A drone's battery pack, up to 950 g, is strapped down on a flat top plate and must neither slide nor rub on screws. Design what lies between them. Positions are x from the centre line and y rearward from the aircraft's midpoint, in mm. The plate is at least 32 wide from y -53 to 43, and at least 30 wide beyond, to y -78 and 70; a window 13 wide begins at y 52. It has slots 5.5 wide at x ±5.5, from y -45 to -26 and from 26.5 to 46, and small eyes, 5.2 wide and 7.3 long, at (±5.5, -52) and (±5.5, 18.5), all of which stay open. Two screw heads, 5.7 across and 1.65 high, stand at (±10, 3). Ahead of y -62.8 (-67 within 4 of the centre line) lies a camera base whose screw heads reach 2.6 above the plate; long packs overhang it. At full thrust the pack presses with 49 N. Yearly need: 1,000.

Rubber gives the grip, and its thickness is set by what lies round it. At 3 mm the pad stands 0.4 mm above the camera base's screws, so a long pack rests on rubber and not on steel. The load hardly squeezes it: 49 N over about 2,800 mm² is 0.02 MPa.

The pad is glued to the plate, so it stays put when the pack is off. Its sides follow the plate's 32 mm width, so no edge hangs over for the straps to peel. The front tapers to a blunt nose at y -63 and the rear to 14 mm wide at y 50.5. Two 6.5 mm holes clear the screw heads, which end up 1.35 mm below the pack. The plate's slots and eyes are repeated in the pad. All of this is one flat outline with ten openings, so I cut it by laser from sheet, openings first, while the sheet still holds the piece steady. The rubber must be free of chlorine, such as natural rubber or EPDM: chloroprene gives off hydrogen chloride under the laser.

The model, in CadQuery:

```python
"""Battery pad."""

import cadquery as cq

PAD_T = 3
MID_POST = (10, 3)
CORNER_R = 2  # corners of the outline
PAD_EDGE = [(3, -63), (16, -53), (16, 43), (7, 50.5)]
PAD_SLOT_X, PAD_SLOT_W, PAD_SLOTS, PAD_EYES, PAD_HOLE_D = 5.5, 5.5, [(-45, -26), (26.5, 46)], [-52, 18.5], 6.5
EYE = [(-2.6, -2), (-0.6, -4), (2.6, -2), (2.6, 2), (0.6, 4), (-2.6, 2)]
SIDES = (1, -1)


def profile(points, radius):
    """A plate through (x, y) with rounded corners."""
    return cq.Workplane("XY").polyline(points).close().extrude(PAD_T).edges("|Z").fillet(radius)


def both_sides(half):
    """The points of one side, then their mirror images in x on the way back."""
    return [*half, *[(-x, y) for x, y in reversed(half)]]


def pairs(x, y):
    return [(side * x, y) for side in SIDES]


pad = profile(both_sides(PAD_EDGE), CORNER_R)

for start, end in PAD_SLOTS:
    slots = (
        cq.Workplane("XY")
        .pushPoints(pairs(PAD_SLOT_X, (start + end) / 2))
        .rect(PAD_SLOT_W, end - start)
        .extrude(PAD_T)
        .edges("|Z")
        .fillet(2.2)
    )
    pad = pad.cut(slots)

for y in PAD_EYES:
    eye = profile([(PAD_SLOT_X + u, y + v) for u, v in EYE], 1.3)
    pad = pad.cut(eye).cut(eye.mirror("YZ"))

posts = cq.Workplane("XY").pushPoints(pairs(*MID_POST)).circle(PAD_HOLE_D / 2).extrude(PAD_T)
pad = pad.cut(posts)

result = pad
```
